Under a rover's carrier board there must be room for power leads, and a firm seat. Datum: board's middle, on the deck; x forward, y left, mm.
- Board: 78 (x) x 67 (y), its rear right corner cut away by 22 x 18 for a fuse holder. M3 screws from above at (-35, 29.5), (35, 29.5), (-35, 1), (-13, -29.5), (35, -29.5). Its underside lies 21 up, with solder ends below it.
- Plugs are pushed on with 30 N. The mounts reach 60 °C.
- Deck: M3 screws from below at (±22, 22) and (22, -14); 3.1 dowel holes, 3 deep, at (-8, 22) and (8, -24).
- A 16 x 8 plug on the loom drops through at (-23, -7).
- 3.2 leads cross the edge at the rear (y 11.6, 5 up), at the left (x -24.5, 10 up), and as a pair 6 apart at the fuse (x -27.5, 10 up).
- 100 a year.

The tray follows the board's outline, cut corner included, and is printed on its floor. PETG keeps its stiffness at 60 °C, where PLA would soften.

Five bosses, 7.6 mm across, carry the board at 21 mm, with heat-set inserts in their tops. A 30 N push on one boss gives 30 / 33 mm² = 0.9 MPa. The walls are 2 mm thick and stop at 18 mm, so the solder ends stay clear of them and air can pass under the board.

Three low bosses in the floor take inserts for the deck screws. Two more have blind holes for glued dowels, so the tray finds its place by itself.

The loom comes with its plugs fitted. The floor therefore has a 20 x 12 mm opening for the one that drops through, and the leads cross the walls in notches open at the top: two 6 mm wide, and one 12 mm wide for the pair at the fuse.

The part in CadQuery (millimetres):

```python
"""Board tray."""

import cadquery as cq

SIDES = (-1, 1)  # rear, front
PLATE = 3
INSERT_HOLE, INSERT_DEPTH, BOSS_D = 4, 7.5, 9  # M3 heat-set inserts, 6 long
WALL = 2  # printed walls
DOWEL_DEPTH = 5.5
DOWEL_HOLE, DRILL_POINT = 3.1, 0.3  # dowels are glued into the prints, and free in the plates; a drill's point is 0.3 d long
BOX_H = 53
CLEARANCE = 40
BOX_LOW = CLEARANCE + PLATE
BOX_TOP = BOX_LOW + BOX_H
DECK_Z = BOX_TOP + PLATE
XT60_PITCH = 7.2
BOARD_L = 78
BOARD_W = 67
BOARD_X = -37
BOARD_Y = -61.5
BOARD_CUT_L, BOARD_CUT_W = 22, 18  # corner left free for the fuse holder
TRAY_H, TRAY_WALL_H, TRAY_BOSS_D = 21, 18, 8
BOARD_HOLES = [(-35, 29.5), (35, 29.5), (-35, 1), (-13, -29.5), (35, -29.5)]
TRAY_FEET, TRAY_DOWELS = [(-22, 22), (22, 22), (22, -14)], [(-8, 22), (8, -24)]
SUPPLY_Y = 15.2
FUSE_W = 16
FUSE_X = -64.5
FUSE_Y = -87
FUSE_LEADS = 6
FUSE_PINS = [(FUSE_X + pole * FUSE_LEADS / 2, FUSE_Y + FUSE_W / 2, DECK_Z + 10) for pole in SIDES]  # in, out
FUSE_WAY = (-60, -68.5, 20, 12)
LOOM_NOTCH_W = 6
MINUS_Y = BOARD_Y + SUPPLY_Y - XT60_PITCH / 2


def dowel_seat():
    """The blind hole for a dowel in a printed foot, with its lead-in."""
    r = DOWEL_HOLE / 2
    return (
        cq.Workplane("XZ")
        .polyline([(0, 0), (r + 0.4, 0), (r, 0.4), (r, DOWEL_DEPTH), (0, DOWEL_DEPTH + DRILL_POINT * DOWEL_HOLE)])
        .close()
        .revolve(360, (0, 0, 0), (0, 1, 0))
    )


def board_outline(inset=0):
    return (
        cq.Sketch()
        .rect(BOARD_L - 2 * inset, BOARD_W - 2 * inset)
        .push([(-BOARD_L / 2, -BOARD_W / 2)])
        .rect(2 * (BOARD_CUT_L + inset), 2 * (BOARD_CUT_W + inset), mode="s")
        .reset()
        .vertices()
        .fillet(2)
        .reset()
    )


def posts(points, diameter, height, z=0):
    """Upright cylinders that stand at height z."""
    return cq.Workplane("XY", origin=(0, 0, z)).pushPoints(points).circle(diameter / 2).extrude(height)


def notch(length, width, x, y, z):
    """A cutter for the walls, open at the top."""
    return cq.Workplane("XY", origin=(x, y, z)).box(length, width, TRAY_H, centered=(True, True, False))


outside, inside, dowel = board_outline(), board_outline(WALL), dowel_seat()
tray = (
    cq.Workplane("XY")
    .placeSketch(outside)
    .extrude(TRAY_WALL_H)
    .cut(cq.Workplane("XY", origin=(0, 0, WALL)).placeSketch(inside).extrude(TRAY_WALL_H))
    .union(posts(BOARD_HOLES, TRAY_BOSS_D - 0.4, TRAY_H))
    .cut(posts(BOARD_HOLES, INSERT_HOLE, INSERT_DEPTH, TRAY_H - INSERT_DEPTH))
    .union(posts(TRAY_FEET, BOSS_D, INSERT_DEPTH))
    .cut(posts(TRAY_FEET, INSERT_HOLE, INSERT_DEPTH))
    .union(posts(TRAY_DOWELS, TRAY_BOSS_D, INSERT_DEPTH))
)
for x, y in TRAY_DOWELS:
    tray = tray.cut(dowel.translate((x, y, 0)))

fuse_way = (
    cq.Workplane("XY", origin=(FUSE_WAY[0] - BOARD_X, FUSE_WAY[1] - BOARD_Y, 0))
    .rect(*FUSE_WAY[2:])
    .extrude(WALL)
    .edges("|Z")
    .fillet(3)
)
result = (
    tray.cut(fuse_way)
    # for the minus lead and the lead to the switch
    .cut(notch(LOOM_NOTCH_W, LOOM_NOTCH_W, -BOARD_L / 2, MINUS_Y - BOARD_Y, WALL + 1))
    .cut(notch(LOOM_NOTCH_W, LOOM_NOTCH_W, FUSE_PINS[1][0] - BOARD_X, BOARD_W / 2, WALL + 1))
    # for the fuse's leads
    .cut(notch(2 * FUSE_LEADS, 3 * WALL, FUSE_X - BOARD_X, BOARD_CUT_W - BOARD_W / 2, WALL + 2))
)
```
